Job: the anchor for a hand knob that locks the tilt of a stage light, one on each side of the head.

Take the head's flat pad as zero, and measure along it from the tilt axis. The pad is about 39 mm wide and runs from 14.6 mm behind the axis to 25 mm ahead of it, along the beam; there the casting steps up by 0.7 mm. The pad has four M4 tapped holes on a 24.6 mm circle, at 45 degrees to the beam. An M8 stud comes in along the axis and may reach just past the pad's face, where there is a relief. The yoke's inner face is 11.5 mm above the pad. Between the yoke and your part goes a rubber friction washer, 32 mm across, squeezed to 1.7 mm; it needs a flat face.

The stud pulls 1.6 kN and is tightened and slackened at every show. The joint also carries 365 N across the axis and 5 N m about it. It is used in rain. Quantity: 6,000 a year.

A thread cut in aluminium would wear under a stud that is worked at every show. So the block is a die casting in A380, powder coated, with a hexagonal pocket underneath for a standard M8 nut. The pad traps the nut, and 2.8 mm of metal above it takes the pull: 1,600 N over a 13 mm circle is about 14 MPa in shear.

The yoke's position less the squeezed washer makes the block 9.8 mm high. Its round top is 35.4 mm across, so the washer doesn't overhang it. The four M4 screws are countersunk into that face, because raised heads would hold the washer off. The 5 N m puts about 100 N on each screw.

Four blind pockets between the screws, cored from below, keep the metal from becoming one thick lump. The walls have 2 to 3 degrees of draft. The base is a 5 mm plate, 37 by 42.5 mm. It runs from 18.5 mm behind the axis, under the whole of the round top, to 24 mm ahead, 1 mm short of the step. Its back edge overhangs the pad by 3.9 mm, where the casting falls away.

The part in FreeCAD (millimetres):

```python
"""Knob block."""

from math import cos, radians, sin, tan

import FreeCAD as App
import Part
from FreeCAD import Vector

WALL = 3
DRAFT = 2
BLOCK_D, BLOCK_T, BLOCK_PLATE, BLOCK_SPAN = 36, 9.8, 5, (-18.5, 24)
BLOCK_SCREW_R, NUT_AF, NUT_T = 12.3, 13, 6.8  # pocket for an ISO 4032 M8 nut
CLEAR = {3: 3.4, 4: 4.5, 8: 8.4}
Z = Vector(0, 0, 1)


def ring(radius, count, start=0):
    return [(radius * cos(radians(start + 360 * k / count)), radius * sin(radians(start + 360 * k / count))) for k in range(count)]


def slope(length, angle=DRAFT):
    return abs(length) * tan(radians(angle))


BLOCK_SCREWS = ring(BLOCK_SCREW_R, 4, 45)


def bosses(places, tip_d, root_z, tip_z, draft=DRAFT):
    """Drafted round bosses; subtracted, they are cored holes."""
    root_r = tip_d / 2 + slope(tip_z - root_z, draft)
    axis = Vector(0, 0, tip_z - root_z)
    return [Part.makeCone(root_r, tip_d / 2, axis.Length, Vector(x, y, root_z), axis) for x, y in places]


def bar(width, length, height, draft, turn=0):
    """Bar along Y with its two long sides drafted, turned about Z."""
    root, tip, y = width / 2, width / 2 - slope(height, draft), -length / 2
    profile = Part.makePolygon([
        Vector(-root, y, 0),
        Vector(root, y, 0),
        Vector(tip, y, height),
        Vector(-tip, y, height),
        Vector(-root, y, 0),
    ])
    solid = Part.Face(profile).extrude(Vector(0, length, 0))
    solid.rotate(Vector(0, 0, 0), Z, turn)
    return solid


def rounded_plate(width, length, height, radius, draft):
    """Drafted plate with conical corners."""
    x, y = width / 2 - radius, length / 2 - radius
    parts = [bar(length, 2 * x, height, draft, 90)]
    for k, (cx, cy) in enumerate([(x, y), (-x, y), (-x, -y), (x, -y)]):
        centre = Vector(cx, cy, 0)
        corner = Part.makeCone(radius, radius - slope(height, draft), height, centre, Z, 90)
        corner.rotate(centre, Z, 90 * k)
        parts.append(corner)
    return bar(width, 2 * y, height, draft).multiFuse(parts).removeSplitter()


plate = rounded_plate(BLOCK_D + 1, BLOCK_SPAN[1] - BLOCK_SPAN[0], BLOCK_PLATE, 3, 3)
plate.translate(Vector(0, sum(BLOCK_SPAN) / 2, 0))

# the hexagon is what three bars across the flats have in common
flats = [bar(NUT_AF + 0.8, 3 * NUT_AF, NUT_T + 0.2, DRAFT, turn) for turn in (30, 90, 150)]
nut = flats[0].common(flats[1]).common(flats[2])

block = plate.multiFuse(bosses([(0, 0)], BLOCK_D - 0.6, BLOCK_PLATE, BLOCK_T, 3))
cores = (
    [nut]
    + bosses([(0, 0)], CLEAR[8], NUT_T, BLOCK_T, 3)
    + bosses(ring(BLOCK_SCREW_R + 0.7, 4), 5.5, 0, BLOCK_T - WALL, 3)
    + bosses(BLOCK_SCREWS, CLEAR[4], 0, BLOCK_T - 2.4)
    + bosses(BLOCK_SCREWS, CLEAR[4], BLOCK_T, BLOCK_T - 2.4, 45)
)
for core in cores:
    block = block.cut(core)

result = block.removeSplitter()
Part.show(result)
```
